Cabinet doors in the street must stop when open and not be blown shut. A 250 mm arm pivots on the sill, and its pin slides along this part, which sits on the door.

Dimensions are from the hinge axis, along the door and inward.

- The arm's pivot is 150 mm along and 40 mm inward, with the door shut.
- The door's inner face lies 10 mm outward of the axis. The pin runs on a line 15 mm inward.
- The pin is 8 mm thick. Between arm and screw head are 4.2 mm, which a wave washer 0.7 mm high and 15 mm across shares.
- Three doors stop at 105°, one at 100°. Some hinge left, some right.
- A gust of 20 m/s on the largest door, 750 × 1660 mm, loads the arm with about 1.5 kN. The door must hold by itself, and a person must be able to release it.
- A lock rod passes 431 mm along.
- Rain, −30 to +40 °C. 1200 a year.

Between shut and 105°, the pin travels from 399 to 142 mm along the door, or 257 mm. The slot gives it 262 mm. Its end is the door's stop, and about 5 mm remain spare when the door is shut.

**Holding.** With the door open, the arm stands about 29° off the slot. Wind that pushes the door shut therefore also pushes the pin sideways. A notch 7 mm deep, on the door's side of the slot, catches it, and a hooked end keeps it there. To shut the door, one holds the arm out of the notch.

**Either hand.** Both ends of the slot have the notch, so one part serves left and right doors.

**Section.** An angle has one leg on the door and one that the pin runs in. Sheet of 3 mm fits the 4.2 mm under the screw head, with 0.5 mm of play beside the washer. The pin presses on it with 1500 / (8 × 3) = 63 MPa, which DC01 bears. The laser cuts slot and notches, and one fold finishes the shape.

**Long ends.** A gust can also blow the open door against its stop. The arm then pulls with the same 1.5 kN on the slot's end, where the notch leaves only a web. In a part 292 mm long, this web is 11 mm wide. It is bent by 1.31 kN × 7 mm + 0.73 kN × 9.5 mm = 16 N m, which with the pull makes about 290 MPa; DC01 may yield from 140 MPa. The part is therefore 306 mm long, and its webs are 18 mm wide. They are bent by 1.31 kN × 7 mm + 0.73 kN × 13 mm = 19 N m, and carry about 130 MPa with the pull. The lock rod is still 5 mm clear. On the door that stops at 100° the part sits 8.5 mm farther along, but that door has no lock rod.

**Washer.** Slot and notch together open 15.3 mm, so the wave washer of 15 mm alone can drop in and jam the pin. The stay's designer is therefore asked for a flat M8 washer of 24 × 2 mm beneath the wave washer, and for a screw whose shoulder is 2 mm longer, the same as at the arm's pivot. That leaves 6.2 mm under the head, and the play stays 0.5 mm. Wherever the pin stands, the flat washer laps over both edges of the opening by 0.5 mm or more. A larger one would climb the bend when the pin lies in the notch.

The part in build123d (millimetres):

```python
"""Stay track. From the middle of its slot, whose end stops the door. Under wind the pin follows the arm's thrust, 29 degrees off the slot, to the floor of the long notch and into its hooked end; to shut the door, the arm is held out of the notch. It serves either hand."""

from math import atan2, degrees
from build123d import *

RIGHT = (1, 0, 0)
BACK = (0, 1, 0)
UP = (0, 0, 1)
SIDES = (-1, 1)


def about(size, middle=0):
    return middle - size / 2, middle + size / 2


SHOULDER = {5: (7, 11, 2.7, 7), 6: (8, 13, 3.1, 9)}  # DIN 923: shoulder, head across and high, thread's length
T = 2  # the door's sheet
DOOR_PROUD = 25
DOOR_INSIDE = T - DOOR_PROUD
HINGE_Y = -13
STAY_LINE = 15
STAY_SLOT = 262
STAY_NOTCH = 7
STAY_CATCH = 15
STAY_PIN = SHOULDER[6][0]
TRACK_T = 3


def outline(points):
    """A sketch through corners (u, v) or (u, v, radius)."""
    with BuildSketch() as sketch:
        Polygon(*[p[:2] for p in points], align=None)
        for u, v, radius in (p for p in points if len(p) == 3):
            fillet(sketch.vertices().sort_by_distance((u, v, 0))[0], radius)
    return sketch.sketch


def slot(a, b, width):
    """A sketch with round ends about a and b."""
    with BuildSketch() as sketch:
        with Locations((Vector(a) + Vector(b)) / 2):
            SlotCenterToCenter((Vector(b) - Vector(a)).length, width, rotation=degrees(atan2(b[1] - a[1], b[0] - a[0])))
    return sketch.sketch


def folded(path, t=T, radius=None):
    """The section of a bent sheet: path runs along one face, and the metal lies to its left. A corner may name its own inside radius."""
    points, radii = [Vector(p[:2]) for p in path], [p[2] if len(p) == 3 else radius or t for p in path]
    ways = [(b - a).normalized() for a, b in zip(points, points[1:])]
    near, far = [], []
    for point, r, before, after in zip(points, radii, [ways[0], *ways], [*ways, ways[-1]]):
        across = point + Vector(0, 0, 1).cross(before + after) * (t / (1 + before.dot(after)))
        turn = before.cross(after).Z
        inner, outer = ((r,), (r + t,)) if abs(turn) > 1e-6 else ((), ())
        near.append((point.X, point.Y, *(outer if turn > 0 else inner)))
        far.append((across.X, across.Y, *(inner if turn > 0 else outer)))
    return outline(near + far[::-1])


def prism(sketch, axis, ends, mode=Mode.ADD):
    """Extrudes a sketch between two coordinates of an axis. Its u and v are y, z (X), x, z (Y) or x, y (Z)."""
    plane, way = {"X": (Plane.YZ, RIGHT), "Y": (Plane.XZ, BACK), "Z": (Plane.XY, UP)}[axis]
    extrude(Pos(Vector(way) * min(ends)) * (plane * sketch), amount=max(ends) - min(ends), dir=way, mode=mode)


def block(xs, ys, zs, mode=Mode.ADD):
    with Locations((min(xs), min(ys), min(zs))):
        Box(max(xs) - min(xs), max(ys) - min(ys), max(zs) - min(zs), align=Align.MIN, mode=mode)


def pocket(xs, ys, zs):
    block(xs, ys, zs, Mode.SUBTRACT)


door, ends = DOOR_INSIDE - HINGE_Y - STAY_LINE, about(STAY_SLOT - 0.3)
with BuildPart() as part:
    prism(folded([(door, 25), (door, 0), (12, 0)], TRACK_T), "X", about(STAY_SLOT + 44))  # leaves webs of 18 past the slot, which stop the door in a gust
    prism(slot(*[(x, 0) for x in ends], STAY_PIN + 0.3), "Z", (0, TRACK_T), Mode.SUBTRACT)
    for s, x in zip(SIDES, ends):
        prism(slot((x, 0), (x, -STAY_NOTCH), STAY_PIN + 0.3), "Z", (0, TRACK_T), Mode.SUBTRACT)
        prism(slot((x, -STAY_NOTCH), (x - s * STAY_CATCH, -STAY_NOTCH), STAY_PIN + 0.3), "Z", (0, TRACK_T), Mode.SUBTRACT)
        pocket((x, x - s * (STAY_CATCH + 3.5)), (-STAY_NOTCH, 0), (0, TRACK_T))

result = part.part
```
